Behind the front cover of an outdoor cooling unit, one part must carry the intake fan. The same part must stop air from slipping round the right end of the condenser. In mm: x from centreline, y from the unit's front, z from its bottom.

- Cover: inner face y = 1, right side x = 108.5.
- Fan with its spacer: seats against a face at y = 2.8, axis x = 60.5, z = 84, bore 89, 5 mm screws on an 82.5 square, put in from the front; their countersunk kind has a small 90° head, 6.8 across.
- Base: top z = 15, M4 screws from below at x = 28 and 92, y = 11.
- Rear wall: face y = 50, M4 thread behind it at x = 86, z = 363.
- Condenser's right end: an upright 20 tube, axis x = 57, y = 14, z = 186 to 362.

Fan and spacer weigh about 0.25 kg, so 12 N at 5 g. Rain and -40 to +55 °C. 3,000 yearly.

Both jobs lie in one plane just behind the cover, so one sheet does them. It is 1.2 mm galvanised steel, laser cut, bent and powder coated against rain.

Its front is at y = 1.6, only 0.6 from the cover. The fan screws must therefore be countersunk: 5.2 holes opened to 6.8 are 0.8 deep. The lower field, from x = 8 to 107.5, has the 89 bore. Above z = 143 it narrows to a strip from x = 51 to 107.5 that stands in front of the condenser's end tube, 1.2 away, and reaches to within 1 of the cover's side.

A foot folds back over the base and holds two M4 clinch nuts, since those screws come from below. At the top a 24 wide arm runs back to the rear wall and turns up into an ear with a 4.5 hole. With foot and ear, the tall plate is held at both ends.

CAD program (OpenSCAD, mm):

```openscad
// Fan plate. It carries the outer fan and shuts the air's way round the condenser's right header.

$fn = 96;
eps = 0.01;

W = 219;
T = 1.0;
THICK = 1.2;
BEND_R = 1.2;
// holes for M4 screws and M4 clinch nuts
CLEAR = 4.5;
CLINCH = 5.4;
FLOOR = 15;
UPPER_Y = 50;
WALL_X = 101;
SIDES = [-1, 1];
FAN_HOLES = 82.5;
FAN_BORE = 89;
FAN_HEAD = 6.8;
FAN_CLEAR = 5.2;
PLATE_Y = 1.6;
OUTER_FAN = [60.5, 84];  // x, z
COND_X = -16;
COND_Z = 274;
HEADER_SPAN = 146;
HEADER_X = [for (s = SIDES) COND_X + s * HEADER_SPAN / 2];
EAR_Z = 89;

function fan_corners(x, z) =
    [for (i = SIDES, j = SIDES) [x + i * FAN_HOLES / 2, z + j * FAN_HOLES / 2]];

PLATE_EAR = [86, UPPER_Y - THICK, COND_Z + EAR_Z];
PLATE_FEET = [for (x = [28, 92]) [x, 11, FLOOR - THICK]];
OUTER_FAN_SEATS = [for (p = fan_corners(OUTER_FAN[0], OUTER_FAN[1])) [p[0], PLATE_Y, p[1]]];

function unit(v) = v / norm(v);
function normal(v) = [-v[1], v[0]] / norm(v);

// Arc round a square corner c of the middle line, s to the left of that line.
function bend(a, c, b, s, r) =
    let (u = unit(c - a), v = unit(b - c), centre = c + (v - u) * r, side_r = r - sign(cross(u, v)) * s)
    [for (q = [0 : 360 / $fn : 90]) centre + side_r * (u * sin(q) - v * cos(q))];

// One face of the sheet, s to the left of its middle line.
function face(points, s, r) =
    let (n = len(points) - 1)
    concat(
        [points[0] + s * normal(points[1] - points[0])],
        [for (i = [1 : n - 1]) each bend(points[i - 1], points[i], points[i + 1], s, r)],
        [points[n] + s * normal(points[n] - points[n - 1])]
    );

// Sheet with square bends along a middle line in y and z, from start to end along x.
module folded(points, t, start, end, r = BEND_R) {
    one = face(points, t / 2, r + t / 2);
    other = face(points, -t / 2, r + t / 2);
    translate([start, 0, 0])
        rotate([90, 0, 90])
            linear_extrude(end - start)
                polygon(concat(one, [for (i = [len(other) - 1 : -1 : 0]) other[i]]));
}

module pierce(d, depth = 8) {
    cylinder(d = d, h = depth, center = true);
}

// 90 degree countersink, down along +z from the face.
module countersink(d, head, depth = 3) {
    translate([0, 0, -eps]) {
        cylinder(d = d, h = depth + eps);
        cylinder(r1 = head / 2 + eps, r2 = d / 2, h = (head - d) / 2 + eps);
    }
}

mid = PLATE_Y + THICK / 2;
foot = FLOOR + THICK / 2;
left = 8;
right = W / 2 - 2;
arm = COND_Z + EAR_Z - 10;
strip = HEADER_X[1] - 6;
tab = [74, 98];
ear = UPPER_Y - THICK / 2;

module sheet() {
    translate([0, mid, 0])
        rotate([90, 0, 0])
            linear_extrude(THICK, center = true)
                difference() {
                    polygon([
                        [left, FLOOR + 4], [right, FLOOR + 4], [right, arm - 3],
                        [tab[0] - 2, arm - 3], [tab[0] - 2, 361],
                        [strip, 361], [strip, 143], [left, 143]
                    ]);
                    translate(OUTER_FAN)
                        circle(d = FAN_BORE, $fn = 192);
                }
}

difference() {
    union() {
        sheet();
        folded([[mid, 2 * FLOOR], [mid, foot], [19, foot]], THICK, 18, WALL_X + T);
        folded([[mid, COND_Z], [mid, arm], [ear, arm], [ear, arm + 17]], THICK, tab[0], tab[1]);
    }
    for (p = OUTER_FAN_SEATS)
        translate(p) rotate([-90, 0, 0]) countersink(FAN_CLEAR, FAN_HEAD);
    for (p = PLATE_FEET)
        translate(p) pierce(CLINCH);
    translate(PLATE_EAR) rotate([90, 0, 0]) pierce(CLEAR);
}
```
